Liquid that gets sucked into a spin coater's vacuum line must collect where a user can take it away without tools. We need the removable vessel, for at least 20 ml; 200 a year.

It screws up into a fixed head on the cabinet's floor. Datum: the head's underside, on the axis. Going up, the head has a smooth bore of 51.3 mm for 3.5 mm, then an M50 x 1.5 thread to 8.5 mm. An O-ring 47 x 2 seals in the smooth bore. A sensor tip, 9 mm off the vessel's bottom at most, hangs down to 1.5 mm below the datum, up to 16 mm from the axis.

The floor is 1.52 mm thick with a 57.5 mm hole. Under the floor there may be only 21.5 mm to the bench, and the vessel has to leave sideways through that gap, upright and full.

Inside: -85 kPa, with resist, acetone, PGMEA and isopropanol. Fingers in wet gloves turn it.

The gap under the floor rules the height. At 20 mm overall the jar slides out with 1.5 mm to spare. To get the volume I make it wide: a 43.5 mm bore, 17 mm deep, holds 25 ml.

Polypropylene resists these solvents, but the plain grade holds a static charge, whose spark can light their vapour, so the jar is of the static-dissipative (ESD) grade. It is turned from bar, with neck, thread and bore in one chucking. The bottom is 3 mm thick. Under 85 kPa its stress is about 1.24 × 0.085 × (21.75 / 3)² = 5.5 MPa, which is low for this plastic.

The O-ring's groove has a 48 mm root. In the 51.3 mm bore that leaves 1.65 mm for a 2 mm cord, a squeeze of 17%. The shoulder of the grip stops on the head, so the squeeze does not depend on how hard it is tightened.

The grip is 56 mm across, to pass the floor's hole, and shows 10 mm below it. Sixteen milled flutes, a little over 1 mm deep, give wet gloves a hold.

The part in CadQuery (millimetres):

```python
"""Trap jar. Has no ports: it is carried away to be emptied and washed. Its shoulder stops on the head."""

import cadquery as cq

O_RING_GROOVE_W = {1.5: 2, 2: 2.7}  # by the cord
TRAP_THREAD = (50, 1.5)
JAR_D = 56
JAR_GRIP_H = 11.5
JAR_NECK_H = 8.5
JAR_BORE = 43.5
JAR_FLOOR_T = 3
JAR_FLUTES, JAR_FLUTE_D, JAR_FLUTE_R = 16, 6.35, 30
TRAP_RING_ROOT = 48
TRAP_THREAD_Z = 3.5
TRAP_RING_Z = TRAP_THREAD_Z - O_RING_GROOVE_W[2] / 2


def o_ring_groove(root_d, middle, cord):
    """A ring to cut away, down to that root diameter."""
    width = O_RING_GROOVE_W[cord]
    return cq.Workplane("XY", origin=(0, 0, middle - width / 2)).circle(root_d).circle(root_d / 2).extrude(width)


inner, neck, rim, floor = JAR_BORE / 2, TRAP_THREAD[0] / 2, JAR_D / 2, JAR_FLOOR_T - JAR_GRIP_H
jar = (
    cq.Workplane("XZ")
    .moveTo(0, -JAR_GRIP_H)
    .lineTo(rim - 0.5, -JAR_GRIP_H)
    .lineTo(rim, 0.5 - JAR_GRIP_H)
    .lineTo(rim, 0)
    .lineTo(neck, 0)
    .lineTo(neck, JAR_NECK_H - 1)
    .lineTo(neck - 1, JAR_NECK_H)
    .lineTo(inner, JAR_NECK_H)
    .lineTo(inner, floor + 2)
    .tangentArcPoint((inner - 2, floor), relative=False)
    .lineTo(0, floor)
    .close()
    .revolve(360, (0, 0), (0, 1))
)
jar = jar.cut(o_ring_groove(TRAP_RING_ROOT, TRAP_RING_Z, cord=2))

flutes = (
    cq.Workplane("XY")
    .polarArray(JAR_FLUTE_R, 0, 360, JAR_FLUTES)
    .circle(JAR_FLUTE_D / 2)
    .extrude(-JAR_GRIP_H)
)

result = jar.cut(flutes)
```
